- Upright plate that rolls along an engraver's arm and carries its laser. 10,000 a year.
- Datum: the arm's centre line at mid-head, x right, z up, seen from the front.
- Two wheels run on the arm on M5 bolts at x ±25, z 19.95. A third, below at z -19.95, has an adjuster with an 8 mm boss whose axis is at x -0.6; a spanner reaches it from behind.
- Laser mount in front: M3 screws at x ±8, z 20.5 and -26.
- A 6 mm wide belt at z 0 passes through the plate about 21 mm either side. Its clamp has 3.4 mm pegs at x ±10, z 0.
- Left end of travel: a fixed plate at z -10 to -15 and a switch at z -26.4 must meet an edge at x -36.
- Right end: a lug at z -10 to -15 must meet an edge at x 19.
- Loads: 0.35 kg hung 48.5 mm in front of the arm; 36 N at either stop.

All these interfaces pierce or edge one flat plate, so it is 5 mm acrylic, cut by laser. The hanging laser bends it with 3.4 N x 48.5 mm = 165 N·mm. The narrowest part of the middle tongue, 30 mm beside the adjuster's hole, sees about 1.3 MPa.

Two slots 3.5 mm wide let the belt through. They run up to z 5 and are open at the bottom, so the belt can be slipped in from below. They also leave a tongue whose right edge, at x 19, is the right-hand stop. The right ear ends at z -8.5 and passes 1.5 mm over the lug.

On the left a leg runs down to z -35.5 and serves both fixed plate and switch. A stop force of 36 N bends it over 17.5 mm; at its 12 mm wide root that is about 5 MPa.

The four mount holes are 4 mm, for threaded inserts. No nuts then stand behind the plate in the spanner's way.

The model, in OpenSCAD:

```openscad
// Head plate, drawn lying flat: y here is the brief's z, and the rear face lies on z = 0.

$fn = 96;

PLATE = 5;
HOLE_M3 = 3.6;
HOLE_M5 = 5.3;
CELL = 20;
WHEEL_OFF = 10 - 0.05;  // axle from the profile's face, less the preload that the eccentrics give
ECC_OFF = 0.6;
ECC_HOLE = 8.25;
HEAD_HALF = 34.5;
HEAD_TOP = 28.5;
HEAD_BOTTOM = -35.5;
HEAD_EAR = -8.5;
HEAD_LEG = -36;
HEAD_R = 3;
HEAD_WHEEL_X = 25;
HEAD_WHEEL_Z = CELL / 2 + WHEEL_OFF;
BELT_SLOT_X = 19;
BELT_SLOT_W = 3.5;
BELT_SLOT_TOP = 5;
BELT_SLOT_R = 1.5;
DOVE_SCREWS = [for (x = [-8, 8], z = [20.5, -26]) [x, z]];
INSERT_D = 4;
GRIP_PEGS_X = [-10, 10];
eps = 0.1;

inner = BELT_SLOT_X;
outer = BELT_SLOT_X + BELT_SLOT_W;

// each corner: [point, fillet radius]
OUTLINE = [
    [[HEAD_LEG, HEAD_BOTTOM], HEAD_R],
    [[-outer, HEAD_BOTTOM], HEAD_R],
    [[-outer, BELT_SLOT_TOP], BELT_SLOT_R],
    [[-inner, BELT_SLOT_TOP], BELT_SLOT_R],
    [[-inner, HEAD_BOTTOM], HEAD_R],
    [[inner, HEAD_BOTTOM], HEAD_R],
    [[inner, BELT_SLOT_TOP], BELT_SLOT_R],
    [[outer, BELT_SLOT_TOP], BELT_SLOT_R],
    [[outer, HEAD_EAR], HEAD_R],
    [[HEAD_HALF, HEAD_EAR], HEAD_R],
    [[HEAD_HALF, HEAD_TOP], HEAD_R],
    [[-HEAD_HALF, HEAD_TOP], HEAD_R],
    [[-HEAD_HALF, HEAD_EAR + 1], 0],
    [[HEAD_LEG, HEAD_EAR - 0.5], 0]
];

function unit(v) = v / norm(v);

// points of a right-angled corner p between its neighbours a and b, rounded to r
function corner(a, p, b, r, n = $fn / 4) =
    r == 0 ? [p] :
    let (u = unit(a - p), v = unit(b - p), c = p + r * (u + v))
    [for (i = [0:n]) c - r * (v * cos(90 * i / n) + u * sin(90 * i / n))];

module rounded_polygon(corners) {
    n = len(corners);
    polygon([
        for (i = [0:n - 1])
            each corner(corners[(i + n - 1) % n][0], corners[i][0], corners[(i + 1) % n][0], corners[i][1])
    ]);
}

module hole(x, y, d) {
    translate([x, y, -eps])
        cylinder(d = d, h = PLATE + 2 * eps);
}

difference() {
    linear_extrude(height = PLATE)
        rounded_polygon(OUTLINE);

    for (x = [-HEAD_WHEEL_X, HEAD_WHEEL_X])
        hole(x, HEAD_WHEEL_Z, HOLE_M5);
    hole(-ECC_OFF, -HEAD_WHEEL_Z, ECC_HOLE);
    for (p = DOVE_SCREWS)  // inserts, which leave the rear face free for a spanner on the eccentric
        hole(p[0], p[1], INSERT_D);
    for (x = GRIP_PEGS_X)
        hole(x, 0, HOLE_M3);
}
```
